A 2.6 kg battery slides level into a robot and plugs itself in at the end of its way. Two of these pieces must halt the pack so that the plug takes no thrust. From the floor's upper face the pack's underside is 12 mm up; the floor is 3 mm thick and has two 4.5 mm holes for each piece, 16 mm apart across the way and 10 mm beyond the pack's end face. Between the two pieces stands a socket whose side is 20 mm from the middle of each pair of holes. A 10 g knock gives 255 N, which one piece may have to take alone. The space is dry. Forty are needed yearly.

A plain block is enough: 30 mm wide, 20 deep and 25 high, sawn from acetal bar. Acetal is tough, does not mark the pack's case and cannot short a terminal. The block overlaps the pack's end by 13 mm in height, so a 255 N knock presses with 255 / (30 × 13) = 0.65 MPa. At 15 mm to either side of its middle it leaves 5 mm to the socket.

Two M4 threads from below are 10.5 mm deep and take M4 × 12 screws through the floor, with 9 mm engaged. The knock acts about 18.5 mm up and tips the block over its rear edge, 10 mm behind the screws. That pulls each screw with 255 × 18.5 / 10 / 2 = 236 N, which the plastic threads hold. It has no other features, so sawing and tapping finish it.

The model, in FreeCAD:

```python
"""Battery stop."""

import FreeCAD as App
import Part
from FreeCAD import Vector

BATTERY_STOP = (30, 20, 25)
BATTERY_STOP_PITCH = 16
PITCH = {2: 0.4, 2.5: 0.45, 3: 0.5, 4: 0.7, 5: 0.8, 6: 1, 8: 1.25}


def tapped(origin, size, thread, depth):
    """Blind tapped hole: the thread at its major diameter, then the tap drill and its point."""
    core = size - PITCH[size]
    major = Part.makeCylinder(size / 2, thread)
    drill = Part.makeCylinder(core / 2, depth)
    point = Part.makeCone(core / 2, 0, 0.3 * core, Vector(0, 0, depth))
    return major.multiFuse([drill, point]).removeSplitter().translated(origin)


RAIL_THREAD = (10.5, 13)

length, width, height = BATTERY_STOP
stop = Part.makeBox(length, width, height, Vector(-length / 2, -width / 2, 0))
stop = stop.cut([tapped(Vector(k * BATTERY_STOP_PITCH / 2, 0, 0), 4, *RAIL_THREAD) for k in (1, -1)])

result = stop
Part.show(result)
```
